The visible end of a quadcopter's slide-in battery, and the grip by which it is pulled out. It also carries the latch.

Datum: x rearward from the cap's front edge, z up from the battery case's underside, y from the middle (mm).

- Aircraft's tail: its end face stops the cap at x -0.1 and is 38.4 wide. A hood overhangs with its lower edge at z 20.0.
- Battery case: its end is at x 1.5, 30.6 wide, z 0 to 14.6. The cap stays on it for good.
- Case's boss: 3.4 diameter at x -0.7, y 0, ending at z -3.4, with a 1.4 screw from below.
- Latch: a flat leg 14.4 wide and 1.3 thick, top at z -4.6, reaching rearward to x 1.9. The same screw holds it, and it must not turn.
- Load: a hand's pull and careless drops.
- Yearly need: 60,000.

A thin shell does the job, with 1.2 mm walls that drop to 1.07 at the sides and top from 2.5 behind the front edge, moulded in ABS so that it can be glued to the case. It parts at its front rim, and the core draws straight forward.

That direction decides the fixing. A round screw hole through the tab would need a slide; a fork, open at the front, needs none. The tab is 1.2 thick and fills the gap between the latch's top at -4.6 and the boss at -3.4, so one screw clamps all three.

Under the tab a channel 14.6 wide holds the 14.4 leg square with 0.1 on each side. Four upright ribs at y ±4 and ±8 take the case's end: it bears on them and lies between their steps with 0.05 above and below.

These ribs are 0.7 thick at their roots, 58% of the 1.2 wall. Two ribs of 1.3 would give the same glued area, but would show outside as sink marks. So would a bottom left solid behind the latch, where it would be 2.5 thick. The channel therefore runs 1.0 further back between y ±6.8, which leaves a wall of 1.2 to 1.5 behind it. On each side a shoulder 1.5 wide remains, and meets the outer 0.4 of the latch's end; with the longer part only between y ±6, the shoulders would be 2.3 wide and sink too.

The outside is 38 wide, just inside the tail, and its top at z 19.6 passes under the hood. Facets rise to a ridge 8.8 behind the front edge. It gives the fingers no hold, since every outer face narrows toward the rear, as the mould's draw demands. The pull rests on friction at the flat sides, which are only 2 to 5 long: a pinch of 20 N gives 2 x 0.4 x 20 = 16 N at a friction of 0.4. How hard the battery's plug holds is not given, and whatever part of a fingertip lands on the tail pulls nothing, so this is too little to rely on.

Before the mould is cut, notch the front rim through each side wall, 2.5 long and from z 5 to 15; the model still lacks these notches. The core can form the notch as it does the latch's channel, and the notch's rear edge gives the nails a hold. Then try the pull on the first mouldings, with the battery plugged in.

CAD program (FreeCAD, mm):

```python
"""Battery cap, in the aircraft's frame: the brief's datum lies at x 82.7, z 17.0."""

import math
import FreeCAD as App
import Part
from FreeCAD import Vector

WALL = 1.2
TAIL = 82.6
PACK_X = (4.3, 84.2)
PACK_Z = (17.0, 31.6)
CAP_X, CAP_Z, CAP_HALF, CAP_RIDGE = TAIL + 0.1, (11.1, 36.6), 19.0, (91.5, 27.0, 12.5)
CAP_FOOT, CAP_SEAM = (85.5, 6.3), 85.2  # x and z from which the cap's lower facets rise; the line round its band
LATCH_SCREW = 82.0
LATCH_T = 1.3
LATCH_HALF = 7.2
LATCH_ROOT = 84.6
FIELD_DEEP = 0.15


def tan(degrees):
    return math.tan(math.radians(degrees))


def xy(u, v, z):
    return Vector(u, v, z)


def xz(u, v, y):
    return Vector(u, y, v)


def yz(u, v, x):
    return Vector(x, u, v)


def outline(corners, offset, inset=0.0, plane=xy):
    """The points of a closed outline through corners (u, v), moved in by inset, on a plane at offset."""
    points = [Vector(u, v, 0) for u, v in corners]
    turn = math.copysign(1, sum(a.cross(b).z for a, b in zip(points, points[1:] + points[:1])))
    tips = []
    for k in range(len(points)):
        a = (points[k] - points[k - 1]).normalize()
        b = (points[(k + 1) % len(points)] - points[k]).normalize()
        tip = points[k] + Vector(-a.y - b.y, a.x + b.x, 0) * (turn * inset / (1 + a.dot(b)))
        tips.append(plane(tip.x, tip.y, offset))
    return tips


def plan(half):
    """The right half of a plan, with its mirror image."""
    return [*half, *((x, -y) for x, y in reversed(half))]


def section(half):
    """The right half of a cross-section, with its mirror image."""
    return [*half, *((-y, z) for y, z in reversed(half))]


def rect(u0, u1, v0, v1):
    return [(u0, v0), (u1, v0), (u1, v1), (u0, v1)]


def lofted(outlines):
    """A solid with flat facets between successive outlines."""
    faces = [Part.Face(Part.makePolygon(o + o[:1])) for o in (outlines[0], outlines[-1])]
    for low, high in zip(outlines, outlines[1:]):
        for k in range(len(low)):
            faces.append(Part.Face(Part.makePolygon([low[k - 1], low[k], high[k], high[k - 1], low[k - 1]])))
    return Part.makeSolid(Part.makeShell(faces))


def drafted(corners, start, end, inset=0.0, draft=0.0, plane=xy):
    """A prism along the plane's normal that has its outline at start and narrows toward end."""
    return lofted([outline(corners, start, inset, plane),
                   outline(corners, end, inset + abs(end - start) * tan(draft), plane)])


def prism(corners, start, end, inset=0.0, plane=xy):
    return drafted(corners, start, end, inset, 0.0, plane)


def profile(corners, y0=-80.0, y1=80.0, inset=0.0):
    """A side view (x, z), drawn out from y0 to y1."""
    return prism(corners, y0, y1, inset, xz)


TAB_Z = CAP_Z[0] + LATCH_T  # underside of the cap's tab, which lies between the latch and the case's boss


def cap_skin(wall=0.0):
    """A band that meets the tail and steps in at its seam, and facets that rise to a ridge."""
    (low, top), (ridge_x, ridge_z, ridge_half), (foot_x, foot_z) = CAP_Z, CAP_RIDGE, CAP_FOOT

    def band(step):
        return section([(CAP_HALF - 3.2 - step, low), (CAP_HALF - step, low + 2.7),
                        (CAP_HALF - step, top - 2 - step), (CAP_HALF - 2 - step / 2, top - step)])

    def corner(x, z):
        return outline(plan([(70, 24), (x - 4.1, 24), (x, ridge_half - 0.5), (x + 4, 1)]), z, wall)

    if wall:
        form = drafted(band(0), CAP_X - 1, 93, wall, 1, yz)
    else:
        form = drafted(band(FIELD_DEEP), CAP_X, 93, 0, 1, yz)
        form = form.fuse(drafted(band(0), CAP_X, CAP_SEAM, 0, 1, yz)).removeSplitter()
    form = form.common(profile([(70, foot_z), CAP_FOOT, (ridge_x, ridge_z), (88.2, top + 3), (70, top + 3)], inset=wall))
    form = form.common(lofted([corner(foot_x, foot_z), corner(ridge_x - 1.2, ridge_z), corner(88.2, top + 3)]))
    return form.removeSplitter()


def latch_seat():
    """A channel in the cap's bottom, which keeps the latch square. Between two shoulders it runs on past the latch's end, to leave no thick bottom that sinks."""
    half, end = LATCH_HALF + 0.1, LATCH_ROOT + 0.1
    return prism(plan([(CAP_X - 1, half), (end, half), (end, LATCH_HALF - 0.4), (end + 1.0, LATCH_HALF - 0.4)]), CAP_Z[0] - 1, TAB_Z)


cap = cap_skin().cut(cap_skin(WALL))
inner = cap_skin(0.4)

# Ribs that the case's end bears on and lies between, thin enough at the root to leave no sink marks
seat = profile([(CAP_X + 0.2, 8), (95, 8), (95, 40), (CAP_X + 0.2, 40), (CAP_X + 0.2, PACK_Z[1] + 0.05), (PACK_X[1] + 0.03, PACK_Z[1] + 0.05),
                (PACK_X[1] + 0.03, PACK_Z[0] - 0.05), (CAP_X + 0.2, PACK_Z[0] - 0.05)])
for y in (-8, -4, 4, 8):
    rib = drafted(rect(y - 0.38, y + 0.38, 5, 42), 93, CAP_X, draft=0.55, plane=yz)
    cap = cap.fuse(rib.common(seat).common(inner))
cap = cap.removeSplitter()

# The bottom steps up over the latch, and runs on as a forked tab under the case's boss
cap = cap.fuse(prism(rect(CAP_X + 0.2, 90, -8, 8), CAP_Z[0] + 0.5, TAB_Z + WALL).common(inner))
cap = cap.fuse(prism(rect(LATCH_SCREW - 1.8, CAP_X + 0.5, -4, 4), TAB_Z, TAB_Z + WALL)).removeSplitter()
cap = cap.cut(latch_seat())
cap = cap.cut(prism(rect(LATCH_SCREW - 3, LATCH_SCREW + 0.85, -0.85, 0.85), CAP_Z[0], TAB_Z + WALL + 0.1))

result = cap.removeSplitter()
Part.show(result)
```
